A chain in the upper arm of a ladling robot is tensioned through a window in the arm's flat front, 123 mm wide and running from 270 to 590 mm from the shoulder's axis; this cover keeps splashes of molten aluminium out of it and comes off for service. The arm narrows evenly from 192 mm at 174 mm to 178 mm at 619 mm, and has M5 threads at 187, 363.5 and 540 mm, set 76.9, 74.2 and 71.4 mm either side of the middle. The cover should also hide two screw heads sunk in 18 mm counterbores at 215 mm, 78 mm either side, and stop short of a neighbouring cover at 621 mm. We need 40 a year.

The arm's front is flat, so a flat sheet closes the window without any fold. Steel outlasts a splash that could melt through thin aluminium. I take 2 mm DC01, laser-cut and painted.

The sheet runs from 174 to 619 mm, which leaves a 2 mm seam to its neighbour. It follows the arm's taper 5 mm inside the edges, from 182 mm wide down to 168. At that width it overlaps the window by at least 22 mm all round and still covers both sunk screw heads.

Six holes of 5.5 mm meet the M5 threads and leave play for paint and position. The four corners have a 2 mm radius. At about 1.2 kg, one person can hold the cover in place while the screws go in.

The model, in OpenSCAD:

```openscad
// Lower front cover.

$fn = 96;

UPPER_ARM = 1200;
CLEAR_M5 = 5.5;
ARM_KNEE = 120;
ARM_TAPER = 0.9;
ELBOW_R = 80;
SHEET_T = 2;
FRONT_COVER_ENDS = [174, 1082];
FRONT_COVER_SEAM = 620;
FRONT_COVER_INSET = 5;
FIRST_SCREW = 187;
SCREW_PITCH = 176.5;

// Half the upper arm's width: parallel up to its knee, then tapering to the elbow's round end.
function half_width(s) =
    (ELBOW_R + (UPPER_ARM - max(s, ARM_KNEE)) * sin(ARM_TAPER)) / cos(ARM_TAPER);

FRONT_COVER_SCREWS = [
    for (k = [0:5], side = [-1, 1])
        let (s = FIRST_SCREW + k * SCREW_PITCH)
            [s, side * (half_width(s) - 19)]
];

module holes(points, d) {
    for (p = points)
        translate(p) circle(d = d);
}

module front_cover(s0, s1) {
    a = half_width(s0) - FRONT_COVER_INSET;
    b = half_width(s1) - FRONT_COVER_INSET;
    difference() {
        offset(r = 2) offset(delta = -2)
            polygon([[s0, -a], [s1, -b], [s1, b], [s0, a]]);
        holes([for (p = FRONT_COVER_SCREWS) if (s0 < p[0] && p[0] < s1) p], CLEAR_M5);
    }
}

linear_extrude(height = SHEET_T)
    front_cover(FRONT_COVER_ENDS[0], FRONT_COVER_SEAM - 1);
```
